Gas in a two-stage vane pump gets its last compression, up to atmosphere, in this 20 mm long chamber between two iron plates. Its 59.91 mm rotor turns anticlockwise seen from the motor, with 0.03 mm of journal play, and has vanes that slide out 10 mm and are fully in at the top, where 0.045 mm of clearance is set at assembly. From the shaft (right, up), the plate on the motor's side brings gas at (−34, 40) and ballast air at (34, 42), and oil passes at (42, 0); M6 bolts at (±42, 14) and (±29, −39) and 8 mm dowels at (±40.5, −21) run through, and M4 screws at (−42, −3) and (42, 28) come from the far plate. The exhaust reed, 32 mm from screw to seat centre, closes on a 12 × 6 mm rubber sleeve and must lie in oil, though the sump only reaches height 31. We need 3,000 a year.

A 10 mm vane stroke that ends at the top gives a 70 mm bore with its centre 5 mm below the shaft. Cast iron keeps pace with a steel rotor in heat and can be honed.

The dowels must not fix this part, because the clearance is set by pushing it against a 0.06 mm feeler: 0.045 plus half the journal play. Their holes are therefore 8.6 mm, and the two M4 screws lock the setting.

The reed lies on top, in a well with its floor at height 46, 15 mm above the sump. A tray 80 mm wide and 2 mm deep keeps oil over it. The seat's pocket is 5.8 mm deep, so the rubber stands 0.2 mm proud and the reed presses on it.

Gas enters by a 14 mm wide channel, 8 mm deep. Ballast air has a groove of only 1.5 × 1 mm, which ends where the vanes have already shut the chamber off from suction.

The part in build123d (millimetres):

```python
"""Second cylinder. Ballast air enters where the chamber is already cut off from suction, by a fine groove that keeps the gas out of its passage.
A notch leads the gas to the outlet."""

from build123d import *

PITCH = {3: 0.5, 4: 0.7, 5: 0.8, 6: 1, 8: 1.25}
CLEAR = {3: 3.4, 4: 4.5, 5: 5.5, 6: 6.6, 8: 9}
SMALL_TAP, DEEP_TAP = (4, 7.2), (4, 9.7)  # thread and depth of the blind M4 holes


def pair(x, y):
    return [(-x, y), (x, y)]


BORE_D = 70
ROTOR_D = 60
OFFSET = 5
SECOND_L = 20
STACK_W, STACK_TOP, STACK_BOTTOM, STACK_R, STACK_STOCK = 98, 53, -49, (8, 30), 2.5
TIE_BOLTS = pair(42, 14) + pair(29, -39)
DOWELS = pair(40.5, -21)
DOWEL_D = 8
DOWEL_PLAY = 0.6
LOCK_SCREWS = [(-42, -3), (42, 28)]
INLET = (-34, 40)
INLET_D = 14
INLET_MOUTH = (-25, 18)
OUTLET_Y = 15
OUTLET_D = 8
AIR = (34, 42)
AIR_MOUTH = (31, 10)
AIR_GROOVE = (1.5, 1)
WELL_W = 14
WELL_FLOOR = 46
WELL_END = 20
LEAF_SCREW_Y = -17
VALVE_SEAT, SEAT_PROUD = (12, 6), 0.2
OUTLET_LEAD, OIL_TRAY = ((OUTLET_Y, 29), (22, 22), 6, 8), (80, 2)
GALLERY = (42, 0)
GALLERY_D = 4
ABOVE = (Align.CENTER, Align.CENTER, Align.MIN)
BELOW = (Align.CENTER, Align.CENTER, Align.MAX)


def bore(plane, spots, d, depth):
    """Holes that go in against the plane's normal, or along it if depth is negative."""
    with Locations(plane), Locations(*spots):
        Cylinder(d / 2, abs(depth), align=BELOW if depth > 0 else ABOVE, mode=Mode.SUBTRACT)


def tap_drill(d, depth, pitch=None):
    """Diameter and depth of the drilled hole under a thread."""
    pitch = pitch or PITCH[d]
    return round(d - pitch + 0.01, 1), depth + 1.7 * pitch * (1 if depth > 0 else -1)


def tapped(plane, spots, d, depth, pitch=None):
    bore(plane, spots, d, depth)
    bore(plane, spots, *tap_drill(d, depth, pitch))


def channel(plane, start, end, width, depth):
    """A milled slot between two centres; depth as for bore()."""
    with BuildSketch(plane) as outline:
        with BuildLine(mode=Mode.PRIVATE) as path:
            Line(start, end)
        SlotArc(path.wire(), width)
    extrude(outline.sketch, -depth, dir=plane.z_dir, mode=Mode.SUBTRACT)


def level(height, z):
    """A plane that looks up, with its origin over the shaft at z."""
    return Plane(origin=(0, height, z), x_dir=(1, 0, 0), z_dir=(0, 1, 0))


def stack_casting(t):
    """The cast outline that plates and cylinders share, with stock on both faces and the top; it parts half way."""
    with BuildPart() as casting:
        with BuildSketch(Plane.XY.offset(t / 2)) as outline:
            with Locations((0, (STACK_TOP + STACK_BOTTOM + STACK_STOCK) / 2)):
                Rectangle(STACK_W, STACK_TOP - STACK_BOTTOM + STACK_STOCK)
            fillet(outline.vertices().group_by(Axis.Y)[-1], STACK_R[0])
            fillet(outline.vertices().group_by(Axis.Y)[0], STACK_R[1])
        extrude(amount=t / 2 + STACK_STOCK, taper=1.2)
        mirror(about=Plane.XY.offset(t / 2))
    return casting.part


def stack_blank(t):
    with BuildPart() as blank:
        add(stack_casting(t))
        Box(2 * STACK_W, 2 * STACK_TOP, t, align=ABOVE, mode=Mode.INTERSECT)
    return blank.part


def cut_oil_tray(t):
    """Exhaust oil runs along the top of the stack: it covers both valves, and overflows down the sides."""
    with Locations((0, STACK_TOP, 0)):
        Box(OIL_TRAY[0], 2 * OIL_TRAY[1], t, align=ABOVE, mode=Mode.SUBTRACT)


def inlet_depth(length):
    return 0.4 * length


def cylinder(length):
    """The valve lies in a well on top, above the sump, so that a stopped pump can draw no more than the tray holds."""
    floor = level(WELL_FLOOR, length / 2)
    with BuildPart() as part:
        add(stack_blank(length))
        bore(Plane.XY, [(0, -OFFSET)], BORE_D, -length)
        bore(Plane.XY, TIE_BOLTS, CLEAR[6], -length)
        bore(Plane.XY, DOWELS, DOWEL_D + DOWEL_PLAY, -length)
        bore(Plane.XY, [GALLERY], GALLERY_D, -length)
        channel(Plane.XY.offset(length), INLET, INLET_MOUTH, INLET_D, inlet_depth(length))
        channel(floor, (LEAF_SCREW_Y, 0), (WELL_END, 0), WELL_W, -10)
        bore(floor, [(OUTLET_Y, 0)], OUTLET_D, ROTOR_D / 2)
        bore(floor, [(OUTLET_Y, 0)], VALVE_SEAT[0], VALVE_SEAT[1] - SEAT_PROUD)
        tapped(floor, [(LEAF_SCREW_Y, 0)], *SMALL_TAP)
        cut_oil_tray(length)
    return part.part


with BuildPart() as part:
    add(cylinder(SECOND_L))
    channel(Plane.XY.offset(SECOND_L), AIR, AIR_MOUTH, *AIR_GROOVE)
    channel(Plane.XY, *OUTLET_LEAD[:3], -OUTLET_LEAD[3])
    tapped(Plane.XY, LOCK_SCREWS, DEEP_TAP[0], -DEEP_TAP[1])

result = part.part
```
